Six of these stand between a robot's frame and its 3 mm ABS rear shell, 600 a year in all. The frame post is a 20 mm T-slot profile, and its face lies 74 mm from the shell's inner face. The piece stays on the shell when the shell comes off. It is held to the post by an M4 screw with a 9.4 mm flanged head, driven from outside through a 15.3 mm hole in the shell, into a nut in the slot. The shell must be free to shift by 1 mm any way before tightening. It is crowned to a 1 m radius and starts to turn into its corner just here. Someone may slap the stop button on the shell; allow 100 N on one piece.

The screw comes from outside and its nut is 74 mm deeper, so the piece is a hollow column that leads the driver down. A 12 mm well passes the 9.4 mm head and ends in a 5 mm floor on the post. The floor's 6 mm hole gives the M4 screw its 1 mm of play, and the flanged head covers it.

The column is 17 mm across, with a 2.5 mm wall. Its 114 mm² of section carry 100 N at 0.9 MPa. At the shell it widens to a 28 mm foot for bonding, cut to the shell's inner curve, corner included. A 15 mm spigot enters the shell's hole and places the piece while the adhesive sets. On its axis it goes in by half the wall, but its end is flat and the shell curves: toward the corner it comes right through and stands 0.1 mm proud. Before the piece is built, the end must be redrawn to follow the shell's curve, 1.5 mm under the skin; it then goes in by half the wall all round.

Sintered PA12 gives the long well and the curved foot in one go, without a tool.

The part in CadQuery (millimetres):

```python
"""Rear boss, drawn in the body's axes as if on the front, which is curved like the rear: y = 0 is the middle of the body, the post's face lies at y = -130, and the shell is toward -Y."""

from math import asin, cos, pi, radians, sin
import cadquery as cq

BODY_W = 454
BODY_D = 440
CROWN_R = 1000
CORNER_R = 72
CROWN_Y = CROWN_R - BODY_D / 2
SIDE_DRAFT = 3
SHELL = 3
PROFILE = 20
POST_X = 159
POST_Y = 120
FRAME_Y = POST_Y + PROFILE / 2
FLOATING = {4: 6, 5: 7.5}  # under a flanged screw: the body skin is set to its seams before it is tightened
WELL_D, WELL_SPIGOT, WELL_FLOOR = 12, 15, 5


def rod(d, length, start):
    """A rod at the post, from y = -start toward the shell."""
    return cq.Workplane("XZ", origin=(POST_X, -start, 0)).circle(d / 2).extrude(length)


def on_crown(angle, inset=0):
    r = CROWN_R - inset
    return r * sin(angle), CROWN_Y - r * cos(angle)


def inside_wall(z0, z1, inset=SHELL):
    """The front right quarter of the body from above: crowned front, drafted side."""
    lean, reach = radians(SIDE_DRAFT), CROWN_R - CORNER_R
    across = (BODY_W / 2) * cos(lean) - CORNER_R + CROWN_Y * sin(lean)
    turn = asin(across / reach) - lean
    side = pi / 2 - lean

    def on_corner(angle):
        r = CORNER_R - inset
        return reach * sin(turn) + r * sin(angle), CROWN_Y - reach * cos(turn) - r * cos(angle)

    return (
        cq.Workplane("XY", origin=(0, 0, z0))
        .lineTo(*on_crown(0, inset))
        .threePointArc(on_crown(turn / 2, inset), on_crown(turn, inset))
        .threePointArc(on_corner((turn + side) / 2), on_corner(side))
        .lineTo(BODY_W / 2 - inset / cos(lean), 0)
        .close()
        .extrude(z1 - z0)
    )


def boss(d, start, foot):
    """A column from the frame to the shell, with a foot to bond."""
    return rod(d, 100, start).union(rod(28, 50, BODY_D / 2 - foot)).intersect(inside_wall(-20, 20))


def make_rear_boss():
    """Its spigot finds the routed hole in the shell"""
    wall = -on_crown(asin(POST_X / CROWN_R), SHELL / 2)[1]
    return (
        boss(WELL_D + 5, FRAME_Y, 23)
        .union(rod(WELL_SPIGOT, wall - FRAME_Y, FRAME_Y))
        .cut(rod(WELL_D, 100, FRAME_Y + WELL_FLOOR))
        .cut(rod(FLOATING[4], WELL_FLOOR, FRAME_Y))
    )


result = make_rear_boss()
```
